- Covers the front air inlet of a cart's electronics cabinet; a 120 mm fan at the rear draws the air through. The rear panel has 26 more air slots, 55 × 4 mm, below the fan.
- It sits inside the front skin, where the skin curls under. Datum: the axis of that curl.
- The skin's inner radius is 51 mm, its outer radius 55 mm. The inlet is 134 mm wide and spans 38° to 60° from straight down.
- No fixings may show from outside.
- Fingers must not get in: openings at most 5 mm wide.
- Free depth behind the skin: 20 mm.
- Load: air flow and a poke with a finger.
- Indoors, dusty floor air, 200 a year.

Curved bars inside a curved frame would need a mould with awkward parting lines. At 200 a year I print the grille in PA12 and paint it.

The frame follows the curl at a radius of 50.9 mm, which leaves 0.1 mm for glue under the skin. It overlaps the inlet by 7 mm at each end and by 8° above and below, so the bond needs no screws.

Within the inlet the material is cut back to a 3 mm web, 5 mm behind the skin's inner face. The bars then lie in shadow, and the 8 mm frame round them stays stiff.

Sixteen slots, 4 mm wide at 8 mm pitch, keep fingers out. Each is 15 mm long at its inner face, so the free area is 16 × 4 × 15 = 960 mm². Whether that and the rear slots cool the cabinet enough has to be measured with the fan running.

CAD program (CadQuery, mm):

```python
"""Intake grille, drawn where it sits in the cart: z = 0 is the ground, and the front is -y. The axis of the curl runs along x at y = -222, z = 300."""

import cadquery as cq

FLOOR_Z = 245
BAND_T = 4
FRONT_Y = -277
CURL_R = 55
INTAKE_W, INTAKE_FROM, INTAKE_TO = 134, 38, 60  # the slot in the curl, and its angles from straight down


def in_the_curl(places, wide, inner, outer, beyond=0):
    """Arcs about the axis of the curl, over the intake's angles and so many degrees beyond."""
    return (
        cq.Workplane("XY", origin=(0, FRONT_Y + CURL_R, FLOOR_Z + CURL_R))
        .transformed(rotate=(90 - INTAKE_FROM + beyond, 0, 0))
        .pushPoints([(x, -(inner + outer) / 2) for x in places])
        .rect(wide, outer - inner)
        .revolve(INTAKE_TO - INTAKE_FROM + 2 * beyond, (0, 0, 0), (-1, 0, 0))
    )


lining = CURL_R - BAND_T - 0.1
grille = (
    in_the_curl([0], INTAKE_W + 14, lining - 8, lining, 8)
    .cut(in_the_curl([0], INTAKE_W, lining - 5, CURL_R))
    .cut(in_the_curl(range(-60, 61, 8), 4, lining - 9, CURL_R, -1))
)

result = grille
```
